- Soft end of an eyeglass temple; it rests behind the ear.
- It goes over a flat steel core, 1 mm thick and 1.5 mm high. Datum: the core's root. The core runs 60.75 mm back from it and has a round end.
- 2 mm ahead of the root the core widens into the visible blade, 1 mm thick and 3.4 mm high, centred on the core. The tip should start there and cover the step.
- The core is straight when the tip goes on. Afterwards both are bent together: 35 degrees down at 30 mm, and gently toward the head.
- It holds without glue, and an optician can renew it.
- The rear end lies 65.5 to 69.5 mm behind the datum.
- It presses on the skin with up to 1 N; sweat, -10 to 50 °C.
- Black. 100,000 a year, half for each side.

Plasticised black PVC is soft on the skin and can be bent warm with the steel inside it. I mould the tip straight, so one mould serves both sides.

It is 3.2 mm thick, which puts 1.1 mm of plastic on each face of the core. Just behind its rounded mouth it is 3.8 mm high, a little more than the blade. Toward the rear it widens to about 9 mm, to spread the pressure behind the ear, and its long edges are rounded to 1.1 mm. It ends 66.8 mm behind the datum, measured straight.

The bore is 0.04 mm thinner than the core, and that squeeze holds the tip without glue. So long a bore needs a mould pin held at both ends, so a 0.8 mm hole runs on from the bore through the rear end. It also lets the air out as the tip is pushed on.

The wide end is solid and may sink a little as it cools. I accept that, since coring it would leave a pocket against the skin.

The part in CadQuery (millimetres):

```python
"""Left tip."""

from math import cos, radians, sin, sqrt, tan
import cadquery as cq

STRIP_T = 1
CORE_W, CORE_ROOT, CORE_FILLET, CORE_L = 1.5, 2, 0.45, 60    # hidden in the tip; buffed, not swaged round
KNEE, KNEE_R, DROP = 30, 24, 35
CURVE_R, CURVE_TILT, CURVE_ANGLE = 140, 30, 24    # about an axis square to the drop
TIP_T, TIP_EDGE, TIP_MOUTH = 3.2, 1.1, 0.4
TIP_OUTLINE = [(-5, 1.9, 0), (KNEE, 1.7, 30), (69, 5, 2.5), (63, -5, 5),
               (45, -2.3, 40), (KNEE, -1.9, 20), (-5, -1.9, 0)]    # before bending: y, z from the core's root, corner radius
TIP_GRIP, TIP_VENT = 0.04, 0.8    # its bore is so much thinner than the core; the mould's pin is held through the vent
CURVE = cq.Location((0, 0, 0), (1, 0, 0), -CURVE_TILT)
TIP = (CURVE * cq.Location((0, 0, 0), (0, 0, 1), CURVE_ANGLE / 2)
       * cq.Location((0, 0, 0), (1, 0, 0), CURVE_TILT))    # x is square to the middle of the curve


def curved_wall(inner, outer, start=-CURVE_ANGLE / 2):
    """A wall of the curve in which core and tip lie, between two distances outside its middle."""
    wall = (
        cq.Workplane("XZ", origin=(-CURVE_R, 0, 0))
        .moveTo(CURVE_R + (inner + outer) / 2, 0)
        .rect(outer - inner, 60)
        .revolve(1.5 * CURVE_ANGLE - start, (0, 0, 0), (0, 1, 0))
        .rotate((-CURVE_R, 0, 0), (-CURVE_R, 0, 1), start)
    )
    return wall.val().moved(CURVE)


def rounded_outline(corners):
    """A sketch from (x, y, corner radius)."""
    points = [(x, y) for x, y, r in corners]
    outline = cq.Sketch().polygon(points + points[:1])
    for x, y, r in corners:
        if r:
            outline = outline.vertices(cq.selectors.NearestToPointSelector((x, y, 0))).fillet(r).reset()
    return outline


def dropped(y, z):
    """Where a point of the straight tip lies once it is bent down at the knee."""
    a = radians(DROP * ((y > KNEE) + (y >= KNEE)) / 2)
    return KNEE + (y - KNEE) * cos(a) + z * sin(a), z * cos(a) - (y - KNEE) * sin(a)


def make_core(t):
    """The core, flat at its root and then curved, with the fillets where it leaves the blade."""
    r = CORE_W / 2
    slant = r * tan(radians(CURVE_TILT))
    flare = r + CORE_FILLET
    k = CORE_FILLET * (1 - sqrt(0.5))
    root = (
        cq.Workplane("YZ")
        .moveTo(slant, r)
        .lineTo(CORE_FILLET - CORE_ROOT, r)
        .threePointArc((k - CORE_ROOT, r + k), (-CORE_ROOT, flare))
        .lineTo(-CORE_ROOT, -flare)
        .threePointArc((k - CORE_ROOT, -r - k), (CORE_FILLET - CORE_ROOT, -r))
        .lineTo(-slant, -r)
        .close()
        .extrude(t / 2, both=True)
    )

    bend = KNEE_R * tan(radians(DROP / 2))
    shadow = (
        cq.Workplane("YZ")
        .moveTo(-CORE_ROOT, r)
        .lineTo(KNEE - bend, r)
        .tangentArcPoint(dropped(KNEE + bend, r), relative=False)
        .lineTo(*dropped(CORE_L, r))
        .threePointArc(dropped(CORE_L + r, 0), dropped(CORE_L, -r))
        .lineTo(*dropped(KNEE + bend, -r))
        .tangentArcPoint((KNEE - bend, -r), relative=False)
        .lineTo(-CORE_ROOT, -r)
        .close()
        .extrude(30, both=True)
    )
    # the face towards the curve's axis is the outside of the core
    outside = (
        shadow.intersect(curved_wall(t / 2, t / 2 + 5, start=0))
        .faces()
        .filter(lambda f: f.normalAt().x < -0.5)
        .val()
    )
    return root.union(cq.Workplane(obj=outside.thicken(t)))


def tip_body():
    """The tip's outline cut from a curved wall, with its edges rounded."""
    outline = rounded_outline([(*dropped(y, z), r) for y, z, r in TIP_OUTLINE])
    blank = cq.Workplane("YZ").placeSketch(outline).extrude(10, both=True)
    ahead = cq.Workplane("XY").box(60, 80, 80, centered=(True, False, True)).translate((0, -CORE_ROOT, 0))
    return (
        cq.Workplane(obj=blank.val().moved(TIP))
        .intersect(curved_wall(-TIP_T / 2, TIP_T / 2))
        .edges("not %LINE")
        .filter(lambda e: e.Center().y > 0)
        .fillet(TIP_EDGE)
        .intersect(ahead)
        .faces("<Y")
        .edges()
        .fillet(TIP_MOUTH)
    )


def on_curve(y):
    """Where a point of the core's middle line lies on the curve."""
    u, v = dropped(y, 0)
    tilt = radians(CURVE_TILT)
    along = u * cos(tilt) - v * sin(tilt)
    return cq.Vector(sqrt(CURVE_R ** 2 - along ** 2) - CURVE_R, u, v)


def paddle():
    """The tip's own place: y runs along the core in its wide end, and counts from the core's root as if it were straight."""
    a, b = on_curve(KNEE + 10), on_curve(CORE_L)
    axis = cq.Vector(0, sin(radians(CURVE_TILT)), cos(radians(CURVE_TILT)))
    inward = cq.Vector(-CURVE_R, 0, 0) - (a + b) * 0.5
    across = inward - axis * inward.dot(axis)
    return cq.Plane(b, across, across.cross(b - a)).location * cq.Location((0, -CORE_L, 0))


def make_left_tip():
    tip = tip_body().cut(make_core(STRIP_T - TIP_GRIP))
    vent = cq.Workplane("ZX", origin=(0, CORE_L, 0)).circle(TIP_VENT / 2).extrude(KNEE)
    return cq.Workplane(obj=tip.val().moved(paddle().inverse)).cut(vent)


result = make_left_tip()
```
